All of a robot's supplies enter through one closure on the connector housing behind its base. Design that closure.

Datum: the middle of the housing's mouth, seen from outside, x right and y up. The mouth's rim is 170 × 231 mm. Its opening runs from x −76 to 78 and y ±103.5, with 28 mm corners. M5 threads lie at (±76, ±106.5). A foam gasket seals the rim, and spacer rings 9 mm across stand round the screws.

It carries:
- a rectangular power connector: flange 44 × 142, cut-out 35 × 112, four M4 screws on 32 × 130
- a data socket, M14×1.5, with a 27 mm hexagon
- an air union, M14×1.5, with a 17 mm hexagon
- the protective earth, M6, on bare metal.

Their places are free, but spanners must reach them. Expect coolant mist and hand loads from plugging. We need 1,500 a year.

This is a flat closure with one large cut-out and several threads, so I cut it by laser from 4.76 mm aluminium 5052 and tap it. Aluminium does not rust where the earth point is left bare.

The thickness comes from the threads. M6 gets almost five turns and M14×1.5 three, so no nuts are needed inside the housing. It also keeps the long edges stiff between the corner screws, where only foam supports them.

The outline follows the rim, 170 × 231 mm with 8 mm corners, and has 5.5 mm holes for the M5 screws.

The power connector is centred at (−45, −28). Its cut-out and its four screws lie wholly inside the housing's opening. The air union sits beside it at (5, −28), the data socket at (35, −65) and the earth at (35, 10). About 22 mm remains between the two hexagons' corners for a spanner.

The model, in build123d:

```python
"""Connector plate."""

import math
from collections import namedtuple
from build123d import *

PITCH = {3: 0.5, 4: 0.7, 5: 0.8, 6: 1, 8: 1.25, 10: 1.5, 12: 1.75, 14: 1.5, 16: 2, 20: 2.5}  # M14 is the fine thread of the data socket and the air union
TAP_DRILL = {3: 2.5, 4: 3.3, 5: 4.2, 6: 5, 8: 6.8, 10: 8.5, 12: 10.2, 14: 12.5, 16: 14, 20: 17.5}
CLEAR = {3: 3.4, 4: 4.5, 5: 5.5, 6: 6.6, 8: 9, 10: 11, 12: 13.5, 16: 17.5, 20: 22}
LEAD_IN = 0.5  # chamfer at the mouth of a seat and on the end of a spigot
Holes = namedtuple("Holes", "name on spots d depth kind")


def grid(xs, ys):
    return [(x, y) for x in xs for y in ys]


def shifted(on, x=0, y=0, z=0):
    return Plane(on.from_local_coords((x, y, z)), on.x_dir, on.z_dir)


def outline(corners, radius=0):
    face = Face(Wire.make_polygon(corners))
    return face.fillet_2d(radius, face.vertices()) if radius else face


def circle(r, x=0, y=0):
    return Face(Wire.make_circle(r, Plane((x, y, 0))))


def oblong(x0, x1, y0, y1, radius=0):
    return outline([(x0, y0), (x1, y0), (x1, y1), (x0, y1)], radius)


def slab(face, z0, z1, on=Plane.XY, mode=Mode.ADD):
    extrude(on.offset(z0) * face, amount=z1 - z0, dir=on.z_dir, mode=mode)


def hole_profile(h):
    r, point = h.d / 2, 1 / math.tan(math.radians(59))
    if h.kind == "tap":
        core, deep = TAP_DRILL[h.d] / 2, h.depth + 2 * PITCH[h.d]
        return [(0, 0), (r, 0), (r, -h.depth), (core, -h.depth), (core, -deep), (0, -deep - core * point)]
    if h.kind == "seat":
        return [(0, 0), (r + LEAD_IN, 0), (r, -LEAD_IN), (r, -h.depth), (0, -h.depth)]
    if h.kind == "ream":
        return [(0, 0), (r, 0), (r, -h.depth), (r - 0.1, -h.depth), (r - 0.1, -h.depth - 1), (0, -h.depth - 1 - (r - 0.1) * point)]
    return [(0, 0), (r, 0), (r, -h.depth), (0, -h.depth - r * point * (h.kind in ("drill", "pin")))]


def drill(*patterns):
    for h in patterns:
        tool = Solid.revolve(outline([(r, 0, z) for r, z in hole_profile(h)]), 360, Axis.Z)
        add([shifted(h.on, x, y).location * tool for x, y in h.spots], mode=Mode.SUBTRACT, clean=False)


FOOT_HIGH = 45
BOX_HALF = 85
BOX_TOP = 276
BOX_RISE = (BOX_TOP - FOOT_HIGH) / 2
LID_SCREWS, LID_THICK = grid((9 - BOX_HALF, BOX_HALF - 9), (9 - BOX_RISE, BOX_RISE - 9)), 4.76
MOTOR_SOCKET_AT, DATA_SOCKET_AT, EARTH_AT, AIR_AT = (-45, -28), (35, -65), (35, 10), (5, -28)
HAN_SCREWS, HAN_WINDOW = grid((-16, 16), (-65, 65)), (35, 112)  # size 24B rectangular connector
LID_TOP = Plane.XY.offset(LID_THICK)
LID_HOLES = [Holes("motor socket", shifted(LID_TOP, *MOTOR_SOCKET_AT), HAN_SCREWS, 4, 7, "tap"), Holes("data socket and air union", LID_TOP, [DATA_SOCKET_AT, AIR_AT], 14, 8, "tap"),
             Holes("earth", LID_TOP, [EARTH_AT], 6, 7, "tap")]


def pierced(face, *windows):
    return Face(face.outer_wire(), [*face.inner_wires(), *[w.outer_wire() for w in windows]])


def lid_outline(window, hole=CLEAR[5]):
    return pierced(oblong(-BOX_HALF, BOX_HALF, -BOX_RISE, BOX_RISE, 8), window, *[circle(hole / 2, *p) for p in LID_SCREWS])


def connector_plate_outline():
    (x, y), (w, h) = MOTOR_SOCKET_AT, HAN_WINDOW
    return lid_outline(oblong(x - w / 2, x + w / 2, y - h / 2, y + h / 2, 3))


with BuildPart() as plate:
    slab(connector_plate_outline(), 0, LID_THICK)
    drill(*LID_HOLES)

result = plate.part
```
